- Body of a front-opening box for 25 wafers, 300 mm across; they must show through. 100,000 a year.
- Datum: wafers' axis; heights from the port's pin feet. Sizes in mm.
- Wafers: 10.0 apart from 44 up, within 0.5; touched in their outer 15 only; 250 free between supports.
- Port pins: ±115 and 80 ahead, 0 and 120 behind; 90° V seats, apex 14.5.
- Door: 365 x 307, centre 166.5 up, face 166 ahead. Flat frame face, 369 x 311 to 387 x 329. Four bolts, 17 wide, at ±129, 40 N each. Its gasket's bead, 3.8 inside its outline, seals on a land 21.6 behind its face.
- Base plate: back at 8.75; M5 screws at (±138.7, 96.5), (±24.5, 17), (22, -145).
- Lifting flange: slides on above, 154 N.
- Two rear wafer holders: sockets for 5 mm posts, 87 either side, 137 behind, at mid-height and ±100.
- Breather: O-ring 22 x 2, 49 left, 114 ahead.
- Conveyors carry the lower side edges.
- -20 to 60 °C, washed at 70 °C, must drain.

Pins and wafers must agree within 0.5 mm, so the V grooves and all the shelves belong to one moulding. Clear polycarbonate shows the wafers and stands the wash.

The core draws through the door opening; slides form the base, side rails and frame. The wall is 4 mm. Shelves taper along the pull from 4.0 to 1.1 mm, so a narrow bead restores a level seat at 139.5 mm. It touches only about 11.5 mm in from a wafer's edge. The shelf tips are at least 272 mm apart.

The frame clears the door by 0.5 mm, with a 2 mm lead-in and closer guides at the corners that centre it within 0.25. Ribs cross its channel beside the bolt windows, where the door pulls.

The rear holders' posts stand on fins, clear of the wall, so water drains behind them. The five screw bosses are blind, so no thread opens into the wafer room. Two L rails on top carry the flange, and a low wall between them gives its click a catch.

The model, in build123d:

```python
"""Shell. x across, y up, z toward the door; the origin is on the wafers' axis, 166.5 above the pins' feet."""

from math import atan2, degrees, hypot, radians, tan
from build123d import *

DOOR_W, DOOR_H, DOOR_R = 365, 307, 21
DOOR_HEIGHT = 166.5
FACE, BACK = 166, 166.8  # door face ahead of, and back wall behind, the wafers' axis
KEY_X = 129
FRONT_PIN, REAR_PIN, V_APEX = (115, 80), 120, 14.5
ARM_ANGLE = degrees(atan2(FRONT_PIN[1], FRONT_PIN[0]))
SLOTS = 25
PITCH = 10
FIRST_WAFER = 44 - DOOR_HEIGHT
SEAT = 2.8
DRAFT, RIB_DRAFT = 1, 0.55
PLAY = 0.25
WIDE_PLAY = 0.4
POST_D = 5
POST_L = 6
SHEET = 3  # wall of the frame's face, running flanges, fins, catch and base plate
WALL, EDGE_R, MOUTH_Y = 4, 14, 145
SIDE = [(92, -BACK, 25), (136.5, -109, 30), (138, -75, 25), (154.85, -37, 60), (157.35, 105, 20), (174.2, 129, 18), (174.8, FACE, 0)]  # x, z, radius
FRAME_OUT, FRAME_WALL, FRAME_GAP, FRAME_DEPTH = 12.25, 4.6, 0.5, 28
FRAME_SIDE_RIBS, LEAD_IN, CORNER_GUIDE = (-70, 70), 2, 32
DIMPLE_D, DIMPLE_DEPTH = 24, 1.5  # round the gate in the back wall
BOTTOM = DOOR_HEIGHT - DOOR_H / 2 - FRAME_OUT  # frame, rails and plate end at one height
SHELF = [(156, 82), (137.5, 63), (136, -71), (156, -71)]  # x, z
SHELF_NOSE, BEAD_X, BEAD_L, BEAD_RAMP, BEAD_W = 1.1, 139.5, 56, 7, (0.4, 3)
RAIL_EDGE, RAIL_X, RAIL_Y, RAIL_T = 190, 173, -131.5, 3.5
RAIL_RIBS, RAIL_END, RAIL_RIB_ANGLE, RAIL_RIB_TOE = [72 - 46 * k for k in range(4)], -98, 30, 118
CLAMP_AT, CLAMP_SIZE = (0, 118), (29, 25)
BASE_RIBS, BASE_RIB_SIZE, BASE_RIB_LOW = [(x, 65) for x in (-36.5, -15.5, 15.5, 36.5)], (2, 70), 20
ROOT = 29  # height at which what stands on the base starts, inside its wall
PLATE_T = 8
PLATE_BACK = BOTTOM + PLATE_T
TIP_RADIUS = 169
V_LENGTH, V_WIDTH = 30, 14
V_SLOTS = [(r + 1 - V_LENGTH / 2, a) for r, a in ((hypot(*FRONT_PIN), ARM_ANGLE), (hypot(*FRONT_PIN), 180 - ARM_ANGLE), (REAR_PIN, 270))]
INFO_HOLES, INFO_D = [(-68.5, -91), (68.5, -91), (-30, -118), (30, -118)], 21
DOWELS, DOWEL_D = [(0, -35), (-35, -89), (35, -89), (0, -141.5)], 11
SCREW_D = 5
SCREW_PITCH = 0.8
HEAD_ROOM = 13
THREAD_L = 11.2
FEET = [(side * x, y) for side in (-1, 1) for x, y in ((112, -90), (80, -138), (70, 48.5))]  # behind the base plate
PORT_AT, PORT_LOW, PORT_D, PORT_OD = (-49, 114), 13.5, 21, 31
BREATHER_D = 22
CORD, SQUEEZE, GLAND_L = 2, 0.2, 3.6  # O-ring
TRACK_X, TRACK_Y, TRACK_L, TRACK_T, TRACK_LIP = 37.5, 155, 100, 3.8, 46
CATCH_Z = 26
CATCH_W = 24
REAR_ANGLES = (28, 44)  # from straight behind: a wafer stands on two places of each groove, which keep it upright
RETAINER_X = 87
RETAINER_W = 46
FOOT_Z = -138
SOCKET_Z = -134
RETAINER_POSTS = [(RETAINER_X, y) for y in (0, -100, 100)]
FLOOR = -15
LIP = -23.5
LEDGE = -24.5
GROOVE_OUT = -8.5
SEAL_LAND = (-5.4, -1.6)
SEAL_TOP = -21.6
ARM_TOP = -6.5
BOLT_W = 17
BOLT_PLAY = 0.15


def polar(radius, angle, across=0):
    return tuple(Vector(radius, across).rotate(Axis.Z, angle))[:2]


SCREWS = [polar(TIP_RADIUS, ARM_ANGLE), polar(TIP_RADIUS, 180 - ARM_ANGLE), (-24.5, 17), (24.5, 17), (22, -145)]
V_PLACES = [Location((*polar(r, a), 0), a) for r, a in V_SLOTS]


def base(height):
    """The plane at that height over the pins' feet, looking out of the base."""
    return Plane.XZ.offset(DOOR_HEIGHT - height)


def outline(corners, mirrored=False):
    """A face through (x, y, radius) corners; mirrored adds their images at -x."""
    corners = [(*c, 0)[:3] for c in corners]
    corners += [(-x, y, r) for x, y, r in reversed(corners) if mirrored and x]
    if sum(a[0] * b[1] - a[1] * b[0] for a, b in zip(corners, corners[1:] + corners)) < 0:
        corners.reverse()
    with BuildSketch(mode=Mode.PRIVATE) as sketch:
        Polygon(*[c[:2] for c in corners], align=None)
        for x, y, r in corners:
            if r:
                fillet(sketch.vertices().sort_by_distance((x, y))[0], r)
    return sketch.face()


def ring(section, level=0):
    """A section of (out, z) points, run round the door's outline."""
    with BuildPart(mode=Mode.PRIVATE) as run:
        with BuildSketch(Plane.XZ):
            add(outline([(DOOR_W / 2 + out, level + z) for out, z in section]))
        profile = run.pending_faces[0]
        with BuildSketch(mode=Mode.PRIVATE) as path:
            RectangleRounded(DOOR_W, DOOR_H, DOOR_R)
        sweep(profile, path.wire())
    return run.part


def post():
    """A plain post with a lead-in, from z = 0 up."""
    with BuildPart(mode=Mode.PRIVATE) as pin:
        Cylinder(POST_D / 2, POST_L, align=(Align.CENTER, Align.CENTER, Align.MIN))
        chamfer(pin.edges().sort_by(Axis.Z)[-1], 0.8, 0.4)
    return pin.part


def tub(inset):
    """The shell's smooth body, or with inset = WALL the room in it."""
    with BuildPart(mode=Mode.PRIVATE) as body:
        with BuildSketch(Plane.XZ):
            add(outline(SIDE, mirrored=True))
            if inset:
                offset(amount=-inset, kind=Kind.INTERSECTION)
        extrude(amount=DOOR_H, both=True)
        top = FACE + LEDGE + (1 if inset else -2)
        half = [(MOUTH_Y - inset - (FACE - FRAME_DEPTH - z) * tan(radians(DRAFT)), z) for z in (-BACK - 1, top)]
        with BuildSketch(Plane.YZ):
            add(outline(half, mirrored=True))
        extrude(amount=DOOR_W, both=True, mode=Mode.INTERSECT)
        walls = body.faces().sort_by(Axis.Y)
        fillet([e for f in (walls[0], walls[-1]) for e in f.edges() if e.center().Z < top - 0.1], EDGE_R - inset)
    return body.part


def conveyor_rail():
    """The right-hand rail: an arched channel with slanted ribs, and a flat running flange."""
    low, edge, toe, front = BOTTOM - DOOR_HEIGHT, RAIL_EDGE, RAIL_RIB_TOE, FACE - FRAME_DEPTH + 1
    with BuildPart(mode=Mode.PRIVATE) as rail:
        with BuildSketch(Plane.XZ.offset(-RAIL_Y - 1)):
            for z in (*RAIL_RIBS, RAIL_END):
                with Locations(Location((RAIL_X, z, 0), RAIL_RIB_ANGLE)):
                    Rectangle(140, 2.8)
        extrude(amount=35, taper=RIB_DRAFT)
        with BuildSketch():
            add(outline([(RAIL_X + 2, low + 1), (RAIL_X + 1.5, RAIL_Y + 1, 11), (toe, RAIL_Y + 1), (toe, 5 - MOUTH_Y), (toe + 6, -MOUTH_Y - 4, 10)]))
        extrude(amount=BACK, both=True, mode=Mode.INTERSECT)
        with BuildSketch():
            add(outline([(toe, RAIL_Y), (RAIL_X, RAIL_Y, 10), (RAIL_X + 0.6, low), (edge, low), (edge, low + SHEET),
                         (RAIL_X + RAIL_T + 0.3, low + SHEET + 0.3, 1), (RAIL_X + RAIL_T, RAIL_Y + RAIL_T - 0.3, 13), (toe, RAIL_Y + RAIL_T + 0.4)]))
        extrude(amount=BACK, both=True)
        end = [(x, RAIL_END - 1.6 + (x - RAIL_X) * tan(radians(RAIL_RIB_ANGLE))) for x in (toe - 8, edge + 0.6)]
        with BuildSketch(Plane.XZ.offset(-RAIL_Y - 5)):
            add(outline([end[0], (*end[1], 30), (edge + 0.6, front), (toe - 8, front)]))
        extrude(amount=40, taper=RIB_DRAFT, mode=Mode.INTERSECT)
    return rail.part


def shelf():
    """A right-hand shelf under a wafer at y = 0. Its faces have draft; the wafer lies on a narrow level bead, which starts with a ramp."""
    front, rear = SHELF[0][1], SHELF[-1][1]
    fall = (front - rear) * tan(radians(RIB_DRAFT))
    with BuildPart(mode=Mode.PRIVATE) as rib:
        with BuildSketch(Plane.YZ):
            add(outline([(0, rear), (-fall, front), (-fall - SHELF_NOSE, front), (-2 * fall - SHELF_NOSE, rear)]))
        extrude(amount=DOOR_W)
        with BuildSketch(Plane.XZ):
            with Locations((BEAD_X, 0)):
                add(outline([(BEAD_W[0] / 2, BEAD_L + BEAD_RAMP), (BEAD_W[1] / 2, rear)], mirrored=True))
        extrude(amount=fall + 0.2)
        with BuildSketch(Plane.YZ):
            add(outline([(0, BEAD_L), (-fall, BEAD_L + BEAD_RAMP), (0, front)]))
        extrude(amount=DOOR_W, mode=Mode.SUBTRACT)
        with BuildSketch(Plane.XZ):
            add(outline(SHELF))
        extrude(amount=PITCH, both=True, mode=Mode.INTERSECT)
    return rib.part


def retainer_foot(x):
    """The slanted plane on which a rear retainer stands, square to the wafers' push."""
    return FOOT_Z + (x - RETAINER_X) * tan(radians(sum(REAR_ANGLES) / 2))


def retainer_seats():
    """Three fins with a post each, which hold the right-hand retainer clear of the wall, so that wash water drains."""
    root, left, right = Plane.XY.offset(SEAT - BACK), RETAINER_X - RETAINER_W, RETAINER_X + RETAINER_W
    with BuildPart(mode=Mode.PRIVATE) as seats:
        with BuildSketch(root):
            with Locations(*RETAINER_POSTS):
                Rectangle(RETAINER_W + 4, SHEET)
        extrude(amount=50, taper=RIB_DRAFT)
        with BuildSketch(Plane.XZ):
            add(outline([(left, retainer_foot(left)), (right, retainer_foot(right)), (left, 0)]))
        extrude(amount=DOOR_H, both=True, mode=Mode.SUBTRACT)
        with BuildSketch(Plane.XY.offset(SOCKET_Z - PLAY)):
            with Locations(*RETAINER_POSTS):
                Circle(POST_D / 2)
        extrude(amount=SEAT - BACK - SOCKET_Z + PLAY, taper=-RIB_DRAFT)
        with Locations((0, 0, SOCKET_Z - PLAY)), Locations(*RETAINER_POSTS):
            add(post())
    return seats.part.translate((0, 0, -SEAT))


def tracks(play=0):
    """The two tapered L rails of the top wall, which carry the robot flange."""
    stem, under, root = TRACK_X + TRACK_T + play, TRACK_Y - TRACK_T - play, MOUTH_Y - 6
    with BuildPart(mode=Mode.PRIVATE) as pair:
        with BuildSketch(Plane.XY.offset(TRACK_L / 2)):
            add(outline([(TRACK_X - play, root), (stem, root), (stem, under), (TRACK_LIP + play, under), (TRACK_LIP + play, TRACK_Y + play), (TRACK_X - play, TRACK_Y + play)]))
        extrude(amount=-TRACK_L, taper=RIB_DRAFT)
        mirror(about=Plane.YZ)
    return pair.part


def frame_ribs(out, level, places):
    """Ribs across the channel of the frame. Places are (half size, side, along)."""
    with BuildPart(mode=Mode.PRIVATE) as ribs:
        for half, side, along in places:
            with BuildSketch(Plane.YZ.offset(half + out[0] - 1)):
                with Locations((along, sum(level) / 2)):
                    Rectangle(2.5, level[1] - level[0])
            rib = extrude(amount=out[1] - out[0] + 1, taper=DRAFT, mode=Mode.PRIVATE)
            add(rib.rotate(Axis.Z, side))
    return ribs.part


def openings(plane, start, depth, places, size):
    """Drafted windows through two opposite walls."""
    with BuildPart(mode=Mode.PRIVATE) as cutters:
        with BuildSketch(plane.offset(start), plane.rotated((0, 0, 180)).offset(start)):
            with Locations(*places):
                Rectangle(*size)
        extrude(amount=depth, taper=-RIB_DRAFT)
    return cutters.part


def frame_mouth():
    """The frame's inner wall and its lead-in, as (out, z)."""
    return [(FRAME_GAP, LEDGE), (FRAME_GAP + 0.4, -LEAD_IN), (LEAD_IN, 0)]


room, mid_wall, rail, top_rails = tub(WALL), tub(WALL / 2), conveyor_rail(), tracks()
rib, seats = shelf() & mid_wall, retainer_seats() & mid_wall
frame = ring([*frame_mouth(), (FRAME_OUT, 0), (FRAME_OUT, 0.1 - SHEET), (FRAME_WALL, -0.1 - SHEET),
              (FRAME_WALL, LEDGE + 0.1), (FRAME_OUT, LEDGE - 0.1), (FRAME_OUT, 0.3 - FRAME_DEPTH), (-14, -0.3 - FRAME_DEPTH), (-14, LEDGE),
              (GROOVE_OUT - 2.4, LEDGE), (GROOVE_OUT - 2.2, LIP), (GROOVE_OUT - 0.2, LIP), (GROOVE_OUT, LEDGE),  # standoff
              (SEAL_LAND[0] - 0.2, LEDGE), (SEAL_LAND[0], SEAL_TOP), (SEAL_LAND[1], SEAL_TOP), (SEAL_LAND[1] + 0.2, LEDGE)], FACE)
with BuildPart() as guides:  # they centre the door at its corners
    add(ring([(PLAY - 0.1, LEDGE - 1), (PLAY, FLOOR + 1), (LEAD_IN, -SHEET), (LEAD_IN, LEDGE - 1)], FACE))
    with Locations((0, 0, FACE)), GridLocations(DOOR_W, DOOR_H, 2, 2):
        Box(2 * CORNER_GUIDE, 2 * CORNER_GUIDE, 2 * FRAME_DEPTH, mode=Mode.INTERSECT)
gland = BREATHER_D / 2 + CORD * (1 - SQUEEZE)
pocket = [s * KEY_X + e * (BOLT_W / 2 + 2.5) for s in (-1, 1) for e in (-1, 1)]
webs = frame_ribs((FRAME_WALL, FRAME_OUT - 0.5), (FACE + LEDGE - 1, FACE - 2),
                  [(DOOR_H / 2, a, x) for a in (90, 270) for x in (0, *pocket)] + [(DOOR_W / 2, a, y) for a in (0, 180) for y in FRAME_SIDE_RIBS])
with BuildPart() as shell:
    with BuildSketch(base(PLATE_BACK)):
        with Locations(*SCREWS):
            Circle(SCREW_D + 0.25)
    extrude(amount=PLATE_BACK - ROOT, taper=-RIB_DRAFT)
    with Locations(base(PLATE_BACK)), Locations(*SCREWS):
        CounterBoreHole((SCREW_D - SCREW_PITCH) / 2, SCREW_D / 2, THREAD_L)
    add([tub(0), frame, guides.part, webs, rail, rail.mirror(Plane.YZ), top_rails])
    with BuildSketch(Plane.XZ.offset(-TRACK_Y + 15)):  # the wall that the flange clicks over
        with Locations((0, CATCH_Z)):
            Rectangle(CATCH_W, SHEET)
    extrude(amount=-15, taper=RIB_DRAFT)

    # On the base: dowels, feet, V grooves, sockets for info pads, rings round the two outer screws, clamp boss, ribs and breather port
    for places, height in ((DOWELS, BOTTOM + 0.5), (FEET, BOTTOM + SHEET + PLAY)):
        with BuildSketch(base(height)):
            with Locations(*places):
                Circle(DOWEL_D / 2 - WIDE_PLAY)
                Circle(DOWEL_D / 2 - 2.2, mode=Mode.SUBTRACT)
        extrude(amount=height - ROOT, taper=-RIB_DRAFT)
    mouth = V_APEX - V_WIDTH / 2 + 1  # FOUP base: three radial V grooves of 90 degrees
    with BuildSketch(base(mouth)):
        with Locations(*V_PLACES):
            SlotCenterToCenter(V_LENGTH, V_WIDTH - 2 * WIDE_PLAY)
            SlotCenterToCenter(V_LENGTH, 4.8, mode=Mode.SUBTRACT)
    extrude(amount=mouth - ROOT, taper=-RIB_DRAFT)
    with BuildSketch(base(mouth)):
        with Locations(*V_PLACES):
            SlotCenterToCenter(V_LENGTH, 2 * (V_APEX - mouth))
    extrude(amount=-4, taper=45, mode=Mode.SUBTRACT)
    with BuildSketch(base(PLATE_BACK)):
        for places, bore in ((INFO_HOLES, INFO_D), (SCREWS[:2], HEAD_ROOM + 2)):
            with Locations(*places):
                Circle(bore / 2 + 1.8)
                Circle(bore / 2, mode=Mode.SUBTRACT)
        with Locations(CLAMP_AT):
            RectangleRounded(*CLAMP_SIZE, 4)
            RectangleRounded(CLAMP_SIZE[0] - 4, CLAMP_SIZE[1] - 4, 2, mode=Mode.SUBTRACT)
    extrude(amount=PLATE_BACK - ROOT, taper=-RIB_DRAFT)
    with BuildSketch(base(BASE_RIB_LOW)):
        with Locations(*BASE_RIBS):
            Rectangle(*BASE_RIB_SIZE)
    extrude(amount=BASE_RIB_LOW - ROOT, taper=-DRAFT)
    with BuildSketch(base(PORT_LOW)):
        with Locations(PORT_AT):
            Circle(PORT_OD / 2)
    extrude(amount=PORT_LOW - ROOT, taper=-DRAFT)
    with Locations(base(PORT_LOW)), Locations(PORT_AT):
        CounterBoreHole(PORT_D / 2, gland, GLAND_L, depth=20)
        CounterSinkHole(PORT_D / 2, gland + 0.6, depth=GLAND_L, counter_sink_angle=60)  # the O-ring's lead-in
    add(room, mode=Mode.SUBTRACT)

    # Bolt windows, shelves, seats of the rear retainers, and the gate's dimple
    bolts = [(x, FACE + (ARM_TOP + FLOOR) / 2) for x in (-KEY_X, KEY_X)]
    add(openings(Plane.XZ, DOOR_H / 2, FRAME_WALL + 0.1, bolts, (BOLT_W + 2, ARM_TOP - FLOOR + 2 * BOLT_PLAY)), mode=Mode.SUBTRACT)
    with Locations(*[(0, FIRST_WAFER + k * PITCH, 0) for k in range(SLOTS)]):
        add([rib, rib.mirror(Plane.YZ)])
    add([seats, seats.mirror(Plane.YZ)])
    for level, mode in ((WALL, Mode.ADD), (0, Mode.SUBTRACT)):
        with BuildSketch(Plane.XY.offset(level - BACK)):
            Circle(DIMPLE_D / 2 + level / 2)
        extrude(amount=DIMPLE_DEPTH, taper=60, mode=mode)

result = shell.part
```
